This insulator carries a 12 mm terminal stem through the cover of an outdoor 10 kV transformer; it must stand 75 kV impulse and 35 kV for a minute, with 120 mm through air and 240 mm of creepage from cap to clamp. Heights are from the cover's top: the hole is 74, a gasket 92 outside and 70 inside is squeezed to 4.8, and a split clamp, 72 in the bore and 54 high, is fitted from the sides and presses down at 14.8 inside a 97 mm recess. On top sits a cap with a 22.5 mm gasket and a 5 mm peg, 15.5 off the axis and 3.5 proud, to stop it turning; below, a 24 mm washer and nut draw the stem tight, and its threads allow 10 mm of length error; in frost the oil sinks to -117, and 1,500 are needed a year.

Porcelain stands weather, oil and surface discharge for decades. The body is turned from an extruded blank, fired and glazed. The underside of its shoulder is ground, because the gasket seals there.

The shoulder is 92 across and 10 high, from 4.8 to 14.8, between gasket and clamp. The shank of 67 passes the cover's hole. A 76 mm collar, 2 above the clamp, covers its 72 mm mouth.

The top stands 204 above the cover, 150 over the clamp. Three drooping sheds of 93 bring the creepage to over 250 and let rain drip off their rims. The top has a recess for the cap's gasket and a notch for the peg.

The tail ends 132 below the cover's top, so it is still 15 deep in oil in frost. The bore is 15, which leaves gas round the stem. A semiconducting glaze, in the bore and out to the stem's washer, takes the field off that gas.

CAD program (build123d, mm):

```python
"""Large porcelain. Its ground shoulder seals on the flat gasket. The bore's conducting glaze runs out under the stem's washer, so that the gas round the stem has no field."""

from math import copysign, cos, radians, sin, tan
from build123d import *

DRILL_POINT = 140
JIG_POINT = 118
FLANGE_H = 54
FLANGE_BORE = 72
BIG_GASKET_T = 4.8
SHOULDER_D = 92
SHOULDER_H = 10
BIG_SHANK, BIG_TAIL, BIG_H, BIG_BORE = 67, 132, 202, 15
BIG_SHEDS, BIG_SHED_D, BIG_CORE_D, BIG_NECK_D = (92, 126, 160), 93, 46, 36
MOUTH_D = 26
SEAT_DEPTH = 2
PEG_R = 15.5
PEG_TURN = 120
PEG_NOTCH = (6.5, 4)
STEM_BORE = 14
SHOULDER_Z = BIG_GASKET_T + SHOULDER_H


def polar(r, angle, z=0):
    return Vector(r * cos(radians(angle)), r * sin(radians(angle)), z)


def half_section(points):
    """A section to revolve about Z, from corners (r, z) or (r, z, fillet radius)."""
    with BuildSketch(Plane.XZ) as section:
        with BuildLine():
            Polyline([p[:2] for p in points], close=True)
        make_face()
        for r, z, radius in (p for p in points if len(p) == 3):
            fillet(section.vertices().sort_by_distance((r, z, 0))[0], radius)
    return section.sketch


def turned(points):
    with BuildPart() as part:
        revolve(half_section(points), Axis.Z)
    return part.part


def drilled(d, mouth, floor, point=DRILL_POINT):
    """Corners of a blind hole, from its mouth to the drill's point."""
    return [(d / 2, mouth), (d / 2, floor), (0, floor + copysign(d / 2 / tan(radians(point / 2)), floor - mouth))]


def sheds(core_d, shed_d, heights, droop, rise):
    """Corners of weather sheds, from the lowest up; they droop, so that rain drips off their rims."""
    return [corner for z in heights for corner in ((core_d / 2, z, 3), (shed_d / 2, z - droop, 2), (shed_d / 2, z - droop + 7, 5), (core_d / 2, z + rise, 4))]


def mouth(neck_d, seat, bore=STEM_BORE):
    """Corners of a porcelain's top: the cap's gasket lies in the step, and the rim limits its squeeze."""
    return [(neck_d / 2, seat + SEAT_DEPTH, 1.5), (MOUTH_D / 2, seat + SEAT_DEPTH), (MOUTH_D / 2, seat), (bore / 2, seat)]


def large_porcelain_as_fired(stock=0):
    """stock: what is left under the shoulder for grinding."""
    collar, body, seat = FLANGE_BORE / 2 + 2, sheds(BIG_CORE_D, BIG_SHED_D, BIG_SHEDS, 6, 15)[:-1], BIG_GASKET_T - stock
    return turned([(BIG_BORE / 2, -BIG_TAIL), (20, -BIG_TAIL, 3), (BIG_SHANK / 2, -20, 10), (BIG_SHANK / 2, seat), (SHOULDER_D / 2, seat), (SHOULDER_D / 2, SHOULDER_Z, 1.5),
                   (BIG_SHANK / 2, SHOULDER_Z, 3), (BIG_SHANK / 2, FLANGE_H + 2, 1.5), (collar, FLANGE_H + 2, 1), (collar, FLANGE_H + 7, 4),
                   (BIG_CORE_D / 2, FLANGE_H + 14, 4), *body, (BIG_NECK_D / 2, BIG_SHEDS[-1] + 19, 6), *mouth(BIG_NECK_D, BIG_H, BIG_BORE)])


porcelain = large_porcelain_as_fired()
seat = BIG_H

d, depth = PEG_NOTCH
notch = turned([(0, 0), *drilled(d, 0, -depth, JIG_POINT)])
with BuildPart() as part:
    add(porcelain)
    with Locations(polar(PEG_R, PEG_TURN, seat + SEAT_DEPTH)):
        add(notch, mode=Mode.SUBTRACT)

result = part.part
```
